A gas spring pushes on a robot's lower arm with 12 kN whenever it is charged, and this pin joins the two. Measured from a milled seat on the arm's ear, a reamed 25 mm hole runs through the first cheek to 55 mm, a gap follows to 161 mm, and the hole goes on blind to 188.5 mm. The spring's eye, 103 mm wide with a bushed 25 mm bore, sits in the gap and swings about 100° on the pin, thousands of times a week in a dusty hall. A flat cap closes the mouth of the hole. Fitters must be able to draw the pin from that side once the spring is let down. 120 are needed a year.

The pin is a plain bar in bending. With the eye's load spread over the 106 mm gap, the moment is 12,000 × 106 / 8 = 159 N m, which makes about 104 MPa in a 25 mm pin. That is easy for 42CrMo4. I choose this steel because it hardens, and the bushes need a hard, ground surface to run on.

It is turned and slotted, induction-hardened along its side to about 55 HRC and then ground to 24.96 mm, 0.04 under the holes, so it slides in by hand and still turns freely in the eye. The hardening starts 10 mm in from the slotted end, so that the slot's edges don't crack. At 188 mm it is half a millimetre shorter than its hole, so the cap closes flat. Both ends have a 1 mm chamfer to find the second cheek across the gap.

Nobody can push the pin out of a blind hole. An M8 thread, 10 mm deep in the floor of a slot across the outer end, takes a puller.

The slot is there to lock the pin. The pin is as loose in the arm as in the eye, 0.04 mm in both, so when dust stiffens the bushes a plain one would turn in the arm's reamed holes and wear those instead. The slot is 10 mm wide, which clears the thread by 1 mm on each side, and 4 mm deep. It locks nothing by itself: I ask the cap's designer for a tongue 9.8 mm wide, 22 mm long and 3 mm high. That passes the mouth of the hole, reaches at least 2.5 mm into the slot and stays 1 mm off its floor, so the cap still closes flat. Bushes with a friction of 0.3 would drag the pin round with 12,000 × 0.3 × 0.0125 = 45 N m, and the cap's screws must hold that.

CAD program (build123d, mm):

```python
"""Front pin."""

import math
from collections import namedtuple
from build123d import *

PITCH = {3: 0.5, 4: 0.7, 5: 0.8, 6: 1, 8: 1.25, 10: 1.5, 12: 1.75, 14: 2, 16: 2}
UP = (0, 0, 1)
DOWN = (0, 0, -1)


def plane(at, way):
    """The plane through a point that faces a way."""
    return Plane(at, x_dir=(0, 1, 0) if abs(way[0]) == 1 else (1, 0, 0) if way[0] == 0 else (way[2], 0, -way[0]), z_dir=way)


def place(at, way=UP):
    return plane(at, way).location


def outline(points):
    """A sketch through corners (x, y) or (x, y, radius); a radius is cut down to what its two sides leave it."""
    if sum(a[0] * b[1] - a[1] * b[0] for a, b in zip(points, points[1:] + points[:1])) < 0:
        points = points[::-1]
    spots = [Vector(*p[:2]) for p in points]
    sides = [b - a for a, b in zip(spots, spots[1:] + spots[:1])]
    turns = [math.radians(sides[k - 1].get_angle(sides[k])) for k in range(len(spots))]
    reach = [p[2] * math.tan(turn / 2) if len(p) > 2 else 0 for p, turn in zip(points, turns)]
    room = [min(1, (edge.length - 0.2) / max(a + b, 1e-9)) for edge, a, b in zip(sides, reach, reach[1:] + reach[:1])]
    with BuildSketch() as sketch:
        with BuildLine():
            ends = []
            for k, spot in enumerate(spots):
                back, on, t = sides[k - 1].normalized(), sides[k].normalized(), max(0, reach[k] * min(room[k - 1], room[k]))
                ends.append((spot - back * t, spot + on * t))
                if t:
                    TangentArc(*ends[k], tangent=back)
            for (_, a), (b, _) in zip(ends, ends[1:] + ends[:1]):
                Line(a, b)
        make_face()
    return sketch.sketch


def spin(on, profile, mode=Mode.ADD, arc=360):
    """Revolves a profile (r, z) about the normal of a plane."""
    revolve(on.location * (Plane.XZ * outline(profile)), Axis(on.origin, on.z_dir), arc, mode=mode)


Turning = namedtuple("Turning", "outside inside chamfer", defaults=((), 0.5))


def contour(steps, chamfer, sign):
    """The points (r, z) along a row of steps, with its outer corners chamfered; sign is -1 in a bore."""
    points = []
    for k, step in enumerate(steps):
        d0, z0, z1, d1 = *step[:3], step[3] if len(step) > 3 else step[0]
        before = sign * (d0 - (steps[k - 1][3:] or steps[k - 1])[0]) if k else 99
        after = sign * (d1 - steps[k + 1][0]) if k + 1 < len(steps) else 99
        c = chamfer if d0 == d1 and d0 > 6 and (sign < 0 or z1 - z0 > 6 * chamfer) else 0
        groove = lambda j: 0 < j < len(steps) - 1 and sign > 0 and steps[j][0] < min(steps[j - 1][0], steps[j + 1][0])
        points += [(d0 / 2 - sign * c, z0), (d0 / 2, z0 + c)] if c and before > 3 * c and not groove(k - 1) else [(d0 / 2, z0)]
        points += [(d1 / 2, z1 - c), (d1 / 2 - sign * c, z1)] if c and after > 3 * c and not groove(k + 1) else [(d1 / 2, z1)]
    return [p for k, p in enumerate(points) if not k or p != points[k - 1]]


def turned(shape, on=Plane.XY, mode=Mode.ADD):
    outside = contour(shape.outside, shape.chamfer, 1)
    inside = contour(shape.inside, shape.chamfer, -1) or [(0, outside[0][1]), (0, outside[-1][1])]
    spin(on, outside + inside[::-1], mode)


class Holes(namedtuple("Holes", "name way at d depth pitch through sink reamed above lead", defaults=(0, False, None, False, 0, 0))):
    """A row of a hole table. With a pitch the holes are tapped to their depth; sink is a counterbore (d, depth); above is metal over the face; lead is a chamfer."""

    @property
    def drilled(self):
        return self.depth + (0 if self.through else 3 * self.pitch)

    def tools(self):
        sink_d, sink = self.sink or (0, 0)
        steps = [(sink_d, self.above, -sink)] * bool(self.sink) + [(self.d, -sink if self.sink else self.above, -self.depth)]
        steps += [(self.d - self.pitch, -self.depth, -self.drilled)] * (self.drilled > self.depth)
        rim, *wall = [(d / 2, z) for d, top, low in steps for z in (top, low)]
        mouth = [(self.d / 2 + self.lead + self.above, self.above), (self.d / 2, -self.lead)] if self.lead else [rim]
        with BuildPart(mode=Mode.PRIVATE) as tool:
            spin(Plane.XY, [(0, self.above), *mouth, *wall, (0, -self.drilled)])
        return [place(p, self.way) * tool.part for p in self.at]

    def seats(self, lift=0):
        """Where the heads of the screws bear."""
        return [place(Vector(p) + Vector(self.way) * (lift - (self.sink or (0, 0))[1]), self.way) for p in self.at]

    def threads(self):
        ends = [(Vector(p), Vector(p) - Vector(self.way) * self.depth) for p in self.at if self.pitch]
        return [{"male": False, "d": self.d, "pitch": self.pitch, "from": tuple(a), "to": tuple(b)} for a, b in ends]


def tapped(name, way, at, size, depth, through=False, **more):
    return Holes(name, way, at, size, depth, PITCH[size], through, **more)


def machine(*tables):
    """Cuts the faces and seats, then the holes."""
    cuts = [cut for table in tables for cut in table]
    for cut in sorted(cuts, key=lambda cut: isinstance(cut, Holes)):
        add(cut.tools(), mode=Mode.SUBTRACT, clean=False)


PIN_D = 25
PIN_PLAY = 0.04
FRONT_PIN_LENGTH = 188
FRONT_PIN = Turning([(PIN_D - PIN_PLAY, 0, FRONT_PIN_LENGTH)], chamfer=1)
LOCK_SLOT = (10, 4)  # width and depth; a tongue on the cap keeps the pin from turning in the arm
PULLER_HOLE = tapped("Puller hole", DOWN, [(0, 0, LOCK_SLOT[1])], 8, 10)  # draws the pin from its blind seat

with BuildPart() as pin:
    turned(FRONT_PIN)
    Box(2 * PIN_D, *LOCK_SLOT, align=(Align.CENTER, Align.CENTER, Align.MIN), mode=Mode.SUBTRACT)
    machine([PULLER_HOLE])

result = pin.part
```
